Around the foot of a robot's turning column, a loop of cables must be shielded from knocks and splashes; this part covers the rear half circle, and a matching front half covers the rest. Heights count from the base's deck and angles from straight back: the deck has a round lip 856 mm across and 24 mm high with M6 threads at ±40° and ±80°, 12 mm up; straps on the front half offer M5 threads at ±86.5°, 405 mm up; and the column turns 430 mm up. At the rear a bracket 370 mm wide and 8 mm high passes through, with cables above it up to 90 mm. Outside, the bracket widens to 440 mm and carries two connector boxes, whose lid screws reach 128 mm up; the half slides in over them from behind. Yearly need: 800.

It is a large, lightly loaded shell, so I roll it from 2 mm DC01 sheet. The blank is about 1,344 x 425 mm, and the laser cuts every hole and the window while it is flat.

The inside radius of 428 mm fits the lip, which holds the lower edge round. A height of 425 mm leaves 5 mm under the turning column. The shell spans 179.5°, so about 4 mm stay open at each seam and the two halves never jam.

The window at the rear spans 64° and is 132 mm high. That gives 43 mm on each side of the bracket and about 40 mm above the cables once the half is in place. On its way in over the bracket's wide end and the boxes it has 7 mm on each side and 4 mm above, just enough to fit it after the wiring is done, so the window must not shrink. Its edges stay 60 mm from the nearest screw. The lip screws take 6.6 mm holes and the straps 5.5 mm ones.

CAD program (OpenSCAD, mm):

```openscad
// Rear drum half.

$fn = 96;

eps = 0.01;

CLEAR_5 = 5.5;
CLEAR_6 = 6.6;
BASE_DECK = 155;
COLUMN_UNDER = 585;

DRUM_D = 860;
DRUM_T = 2;
DRUM_GAP = 5;
DRUM_LIP = 24;
DRUM_SCREWS = [-80, -40, 0, 40, 80];
DRUM_WINDOW = [64, 132];  // span in degrees, height

// ties the halves of the drum together at the top
STRAP_HIGH = 40;
STRAP_SCREWS = [-3.5, 3.5];

DRUM_HIGH = COLUMN_UNDER - DRUM_GAP - BASE_DECK;
DRUM_SPAN = 179.5;

angles = [for (angle = DRUM_SCREWS) if (angle != 0) angle];
notch = DRUM_WINDOW;

// Places children at that radius, with z pointing outwards.
module radial(radius, angle, z)
    rotate([0, 0, angle])
        translate([radius, 0, z])
            rotate([0, 90, 0])
                children();

// Sheet rolled to that inside radius, over span degrees about +x.
module rolled(radius, t, span, high)
    rotate([0, 0, -span / 2])
        rotate_extrude(angle = span, $fn = 720)
            translate([radius, 0])
                square([t, high]);

module strap_screw(side)
    radial(DRUM_D / 2, side * (90 - STRAP_SCREWS[1]), DRUM_HIGH - STRAP_HIGH / 2)
        cylinder(d = CLEAR_5, h = 10, center = true);

module half() {
    difference() {
        rolled(DRUM_D / 2 - DRUM_T, DRUM_T, DRUM_SPAN, DRUM_HIGH);

        for (angle = angles)
            radial(DRUM_D / 2, angle, DRUM_LIP / 2)
                cylinder(d = CLEAR_6, h = 10, center = true);

        for (side = [-1, 1])
            strap_screw(side);

        translate([0, 0, -eps])
            rolled(DRUM_D / 2 - 10, 20, notch[0], notch[1] + eps);
    }
}

half();
```
